A two-wheeled indoor robot of up to 1 kg needs something to lean on, fore and aft. This part hangs under its floor panel, once in front and once behind; two a year.

- The panel's underside is 43 mm above the floor.
- Two M3 holes in it lie 46.2 mm apart along the direction of travel. Room on the panel extends 30 mm each way from their middle.
- In front, the part must stay 4 mm off the floor with the body level. Behind, packing lowers it.
- The rear one slides on the floor all the time, over joints and taped cables up to 2 mm high, in both directions.
- Worst load: someone presses the switch at the back with 15 N. With the robot's weight that puts about 20 N on the rear one.

It must slide, ride over edges both ways and keep its height, which a symmetrical arch does with no moving part. I cut it from 1 mm ABS sheet and bend it hot over a form; ABS bends cleanly and slides well on smooth floors.

The arch is 39 mm tall, so it ends 4 mm above the floor. Its legs slope at 80 degrees into a tip of 11 mm outer radius. A 2 mm edge meets that curve at about 35 degrees and lifts it.

Each end has an 11 mm flange with a 3.4 mm hole for an M3 bolt. The two bolts stop the legs from spreading and so fix the height.

The strip is 56 mm wide. Even if the feet could slide, 10 N × 17.6 mm over a section modulus of 9.3 mm³ gives 19 MPa, about half of what ABS bears.

The part in CadQuery (millimetres):

```python
"""Skid, drawn upside down: the flanges' faces on Z = 0 go against the panel, and the tip points up. X is the direction of travel.
The two bolts hold its legs at their spread, and so fix its height."""

import math
import cadquery as cq

DECK_BOTTOM = 43
M3_HOLE = 3.4
SKID_SHEET = 1
SKID_WIDTH = 56
SKID_FLANGE, SKID_SLOPE = 11, 80
SKID_ROOT_RADIUS, SKID_TIP_RADIUS = 2, 10
SKID_CLEARANCE = 4  # in front, with the body level. The rear skid is packed 2 mm lower, so the body leans back, and the wheels keep the floor over a 5 mm edge and a 3 mm hollow


def sin(degrees):
    return math.sin(math.radians(degrees))


def cos(degrees):
    return math.cos(math.radians(degrees))


def bend(radius):
    """Run and rise of an arc that turns between level and the legs' slope."""
    return radius * sin(SKID_SLOPE), radius * (1 - cos(SKID_SLOPE))


SKID_HEIGHT = DECK_BOTTOM - SKID_CLEARANCE
SKID_LEG = (SKID_HEIGHT - SKID_SHEET - (SKID_ROOT_RADIUS + SKID_SHEET + SKID_TIP_RADIUS) * (1 - cos(SKID_SLOPE))) / sin(SKID_SLOPE)
SKID_HALF = SKID_FLANGE + (SKID_ROOT_RADIUS + SKID_SHEET + SKID_TIP_RADIUS) * sin(SKID_SLOPE) + SKID_LEG * cos(SKID_SLOPE)
SKID_BOLT_SPACING = 2 * SKID_HALF - SKID_FLANGE

under_run, under_rise = bend(SKID_ROOT_RADIUS + SKID_SHEET)
top_run, top_rise = bend(SKID_ROOT_RADIUS)

skid = (
    cq.Workplane("XZ")
    # underside, along +X
    .hLine(SKID_FLANGE)
    .tangentArcPoint((under_run, under_rise))
    .polarLine(SKID_LEG, SKID_SLOPE)
    .tangentArcPoint((2 * SKID_TIP_RADIUS * sin(SKID_SLOPE), 0))
    .polarLine(SKID_LEG, -SKID_SLOPE)
    .tangentArcPoint((under_run, -under_rise))
    .hLine(SKID_FLANGE)
    .vLine(SKID_SHEET)
    # upper side, back to the start
    .hLine(-SKID_FLANGE)
    .tangentArcPoint((-top_run, top_rise))
    .polarLine(SKID_LEG, 180 - SKID_SLOPE)
    .tangentArcPoint((-2 * (SKID_TIP_RADIUS + SKID_SHEET) * sin(SKID_SLOPE), 0))
    .polarLine(SKID_LEG, 180 + SKID_SLOPE)
    .tangentArcPoint((-top_run, -top_rise))
    .hLine(-SKID_FLANGE)
    .close()
    .extrude(SKID_WIDTH / 2, both=True)
)

bolt_holes = (
    cq.Workplane("XY", origin=(SKID_HALF, 0, 0))
    .rarray(SKID_BOLT_SPACING, 1, 2, 1)
    .circle(M3_HOLE / 2)
    .extrude(SKID_SHEET)
)

result = skid.cut(bolt_holes)
```
